- Carries the upright servomotor in a robot's base and sets the tension of its belt.
- Datum: motor axis; y points to the rear, away from the driven axis, which lies at y = -80 mm.
- Motor, below the plate: 60 mm square, 50 mm pilot, four M4 screws from below on a 70 mm circle at 45°.
- Base: two pads above the plate, with M4 threads at x = ±37, y = -33 and -21. Washers are 9 mm across.
- Tension travel: 3 mm along y.
- Belt pull: up to 150 N toward the driven axis, 12 mm above the pads' faces.
- A cable bundle 19.3 mm across runs along the driven axis. It is tied to a hanging post with an M4 stud at y = -63.
- Plate and motor slide in from behind through an opening 99 mm wide.
- Quantity: 200 a year.

This is a flat part with threads, so I laser cut it from 4 mm mild steel, tap it and zinc plate it. Steel gives the M4 motor screws a sound thread in 4 mm, without nuts above the plate.

The body is 88 mm wide, which passes the 99 mm opening and leaves 4.75 mm outside the slots. The four slots are 4.5 mm wide with 3 mm of travel along the belt. Their washers clear the motor's side by 2.5 mm. A 50.3 mm hole lets the pilot in.

The belt tips the motor with 150 N x (12 + 2) mm = 2.1 N m. Beside the pilot hole 37.7 mm of width is left; even if all of it bends there, the stress is about 20 MPa.

A tongue 16 mm wide runs forward to carry the cable post. It ends 12 mm from the driven axis, so it misses the bundle by 2.3 mm, and by 0.8 mm with the plate fully forward.

CAD program (OpenSCAD, mm):

```openscad
// J1 motor plate.

$fn = 96;

TENSION_TRAVEL = 3;
J1_SPAN = 80;
MOTOR_PLATE_T = 4;
J1_PLATE = [88, 39.5, 112];  // wide, near, far
J1_PLATE_SCREWS = [[37, 47], [37, 59], [-37, 47], [-37, 59]];
J1_TIE_POST = [17, 25];
J1_TONGUE = [16, 12];  // tongue, tip

pilot = 50;
motor_circle = 70;
clear = 4.5;  // M4
tap = 4;
corner_r = 4;
eps = 0.1;

// A closed outline, with its outer and inner corners rounded.
module outline(r) {
    offset(r = -r) offset(delta = r)
        offset(r = r) offset(delta = -r)
            children();
}

// A slot along y.
module slot(width, travel) {
    hull()
        for (y = [-travel / 2, travel / 2])
            translate([0, y]) circle(d = width);
}

// The blank, with the motor's pilot at its origin. Its slots run along y.
module blank() {
    half = [
        [J1_TONGUE[0] / 2, J1_TONGUE[1]],
        [J1_TONGUE[0] / 2, J1_PLATE[1]],
        [J1_PLATE[0] / 2, J1_PLATE[1]],
        [J1_PLATE[0] / 2, J1_PLATE[2]]
    ];
    corners = concat(half, [for (k = [3:-1:0]) [-half[k][0], half[k][1]]]);

    linear_extrude(MOTOR_PLATE_T)
        difference() {
            translate([0, -J1_SPAN]) outline(corner_r) polygon(corners);
            circle(d = pilot + 0.3, $fn = 192);
            for (p = J1_PLATE_SCREWS)
                translate([p[0], p[1] - J1_SPAN]) slot(clear, TENSION_TRAVEL);
        }
}

module tapped_hole() {
    translate([0, 0, -eps]) cylinder(d = tap, h = MOTOR_PLATE_T + 2 * eps);
}

difference() {
    blank();
    for (a = [45:90:315])
        rotate([0, 0, a]) translate([motor_circle / 2, 0, 0]) tapped_hole();
    translate([0, J1_TIE_POST[0] - J1_SPAN, 0]) tapped_hole();
}
```
